Customers bolt their grippers to this piece, the last one on a 35 kg handling robot.

**Tool side:** ISO 9409-1-80-6-M8: spigot 100 mm, recess 50 H7, six M8 on an 80 mm circle, 8 mm dowel hole at radius 40, straight below the axis. Add a 6 mm dowel hole opposite, at radius 42.

**Robot side, 20 mm behind the tool face:** a reducer's output with a 30 mm centring recess, 4 mm deep. It has eight M6 threads at radius 33.5, at ±17.5° and ±42° from a cross line on both sides, and a 6 mm dowel at radius 28, straight above the axis.

A rubber lip seal runs on the 100 mm diameter, from 7 to 12 mm ahead of the reducer. Water must not get in through the tool's threads. Torque peaks at 240 N m. Grippers are changed often. We make 400 a year.

Threads that see frequent gripper changes and a surface that a seal runs on both call for steel. C45 is turned and drilled from both sides. The spigot, the recess and the 30 mm pilot are ground, and are masked when the rest is zinc-plated.

One 100 mm cylinder, 20 mm long, serves as the spigot in front and the seal's track behind. The pilot stands 3 mm proud and so does not touch the floor of the reducer's recess.

The eight M6 screws go in from the tool side. Their heads sit in 8 mm deep counterbores, 2 mm below the face, with 12 mm of steel under them. Each carries 240 / 0.0335 / 8 = 900 N by friction.

The M8 threads are 14 mm deep, and their drilled holes end about 2 mm short of the rear face, so no water passes through them. A small notch on the rim marks the zero position.

The model, in CadQuery:

```python
"""Tool flange. z runs forward along its axis from the robot's wrist centre: the reducer's face is at z = 155, the tool face at z = 175. +y is up."""

import math
import cadquery as cq

FLANGE_X = 175
LEAD_IN = 0.5
SLIP = 0.04
POINT_ANGLE = 140


def polar(radius, angle):
    return radius * math.cos(math.radians(angle)), radius * math.sin(math.radians(angle))


def ring(diameter, count):
    return [polar(diameter / 2, 360 * k / count) for k in range(count)]


J6_SCREWS = [polar(33.5, side + angle) for side in (0, 180) for angle in (-42, -17.5, 17.5, 42)]
J6_DOWEL = (0, 28)
J6_FACE = 155
FLANGE_D = 100
FLANGE_RECESS = (50, 6)
FLANGE_PILOT = (30, 3)
NOTCH_LENGTH, NOTCH_DEPTH = 4, 0.6


def lathe(profile):
    """A solid of revolution about Z from (radius, z) points."""
    return cq.Workplane("XZ").polyline(profile).close().revolve(360, (0, 0), (0, 1))


def drill_point(diameter):
    return diameter / 2 / math.tan(math.radians(POINT_ANGLE / 2))


def tapped(size, depth, pitch):
    """The metal that a tapped hole takes away, below the XY plane."""
    core, deep = round((size - pitch) * 20) / 20, depth + 2 * pitch
    return lathe([(0, -deep - drill_point(core)), (core / 2, -deep), (core / 2, -depth),
                  (size / 2, -depth), (size / 2, 0), (0, 0)]).val()


def reamed(d, depth):
    """The metal that a reamed hole takes away, below the XY plane."""
    return lathe([(0, -depth - 1 - drill_point(d)), (d / 2 - 0.1, -depth - 1), (d / 2 - 0.1, -depth),
                  (d / 2, -depth), (d / 2, 0), (0, 0)]).val()


def drill(piece, face, spots, tool):
    """Cuts the same hole into a face at each spot."""
    return piece.copyWorkplane(face).pushPoints(spots).cutEach(lambda spot: tool.moved(spot), True)


# the turned piece, its outer corners chamfered
pilot = (
    cq.Workplane("XY", origin=(0, 0, J6_FACE - FLANGE_PILOT[1]))
    .circle((FLANGE_PILOT[0] - SLIP) / 2).extrude(FLANGE_PILOT[1])
    .faces("<Z").edges().chamfer(LEAD_IN)
)
piece = (
    cq.Workplane("XY", origin=(0, 0, J6_FACE))
    .circle(FLANGE_D / 2).extrude(FLANGE_X - J6_FACE)
    .faces(">Z").workplane().hole(*FLANGE_RECESS)
    .faces(">Z or <Z").edges().chamfer(LEAD_IN)
    .union(pilot)
)

tool_face = cq.Workplane("XY", origin=(0, 0, FLANGE_X))

# tool threads
piece = drill(piece, tool_face, ring(80, 6), tapped(8, 14, 1.25))

# tool dowel, second dowel
piece = drill(piece, tool_face, [(0, -40)], reamed(8, 14))
piece = drill(piece, tool_face, [(0, 42)], reamed(6, 10))

# flange screws
piece = piece.copyWorkplane(tool_face).pushPoints(J6_SCREWS).cboreHole(6.6, 11, 8)

# reducer dowel
dowel_face = cq.Workplane(cq.Plane((*J6_DOWEL, J6_FACE), (1, 0, 0), (0, 0, -1)))
piece = drill(piece, dowel_face, [(0, 0)], reamed(6, 8))

# a home mark: a V-groove in from the rim, with a conical end
notch_end = (0, -FLANGE_D / 2 + NOTCH_LENGTH / 2, FLANGE_X)
cone = (
    cq.Workplane("YZ", origin=notch_end)
    .polyline([(0, -NOTCH_DEPTH), (NOTCH_DEPTH + 1, 1), (0, 1)]).close()
    .revolve(360, (0, 0), (0, 1))
)
notch = (
    cq.Workplane("XZ", origin=notch_end)
    .polyline([(0, -NOTCH_DEPTH), (NOTCH_DEPTH + 1, 1), (-NOTCH_DEPTH - 1, 1)]).close()
    .extrude(NOTCH_LENGTH)
    .union(cone)
)

result = piece.cut(notch)
```
